- Front panel of a battery drawer in the side of a low vehicle. It closes the opening and carries handle, lock and charging contacts.
- Datum: y from the opening's middle, z from the floor.
- Opening: 314 mm wide, z = 38 to 280, in an 8 mm side plate; the panel closes flush outside.
- A U-shaped tray, 286 mm wide, z = 47 to 100, butts on its back.
- Recessed handle at z = 230: body 89 x 49 mm, flange 112 x 70 mm, four M4 screws at ±50 and ±29 mm.
- Two 48 V contact heads, 22 mm across, at z = 86 and 119. Their insulating block hangs on M5 studs at y = ±36, z = 103.
- Lock barrel of 16 mm with two flats 14 mm apart, at y = 124, z = 60.
- Rubber buffers meet the back at y = ±150, z = 120.
- Loads: a 32 kg drawer pulled and shut by hand, with 100 N of hand weight.
- 200 a year.

The panel is a flat plate with several openings, so I laser-cut it from S235. At 4 mm it is half as thick as the side plate, yet stiff enough to take the buffers without a folded rim. The tray is welded to its back, so pulling the handle pulls the battery directly.

It measures 310 x 238 mm, which leaves 2 mm all round for the weldment's errors.

The handle's window is 90 x 50 mm, with four holes tapped M4 round it. The contacts' window is 50 x 94 mm and keeps the contact heads at least 14 mm from its edge. Studs are pressed into 5 mm holes beside it, so they don't stand out from the face.

The lock's hole has two flats, 0.3 mm wider than the barrel's, and stops the barrel from turning with the key. The outer edges are broken on the router, because hands meet them, and the panel is powder-coated.

The part in CadQuery (millimetres):

```python
"""Hatch."""

import cadquery as cq

HALF_WIDTH = 210
HATCH_Y = 157
HATCH_Z = (38, 280)
HATCH_T = 4
HATCH_GAP = 2
PAN_Z, PAN_SIZE, PAN_SCREWS = 230, (112, 70), [(y, z) for y in (-50, 50) for z in (-29, 29)]
CHARGE_Z = 103
CHARGE_SIZE = (50, 94)
CHARGE_STUDS = [(-36, 103), (36, 103)]
LOCK_SPOT = (124, 60)
LOCK_D = 16
LOCK_FLATS = 14


def window(size, r):
    return cq.Sketch().rect(*size).vertices().fillet(r).reset()


def double_d(d, across):
    """A circle with a flat on each side."""
    return cq.Sketch().circle(d / 2).rect(across, 2 * d, mode="i")


hatch = (
    cq.Workplane("YZ", origin=(-HALF_WIDTH, 0, 0))
    .pushPoints([(0, sum(HATCH_Z) / 2)])
    .rect(2 * (HATCH_Y - HATCH_GAP), HATCH_Z[1] - HATCH_Z[0] - 2 * HATCH_GAP)
    .extrude(HATCH_T)
    .edges("|X")
    .fillet(2)
)
hatch = (
    hatch.pushPoints([(0, PAN_Z)])
    .placeSketch(window((PAN_SIZE[0] - 22, PAN_SIZE[1] - 20), 4))
    .cutBlind(HATCH_T)
    .pushPoints([(0, CHARGE_Z)])
    .placeSketch(window(CHARGE_SIZE, 3))
    .cutBlind(HATCH_T)
)
hatch = (
    hatch.pushPoints([(y, z + PAN_Z) for y, z in PAN_SCREWS])
    .circle(4 / 2)
    .cutBlind(HATCH_T)
    .pushPoints(CHARGE_STUDS)
    .circle(5 / 2)
    .cutBlind(HATCH_T)
)
hatch = (
    hatch.pushPoints([LOCK_SPOT])
    .placeSketch(double_d(LOCK_D + 0.3, LOCK_FLATS + 0.3))
    .cutBlind(HATCH_T)
)

result = hatch
```
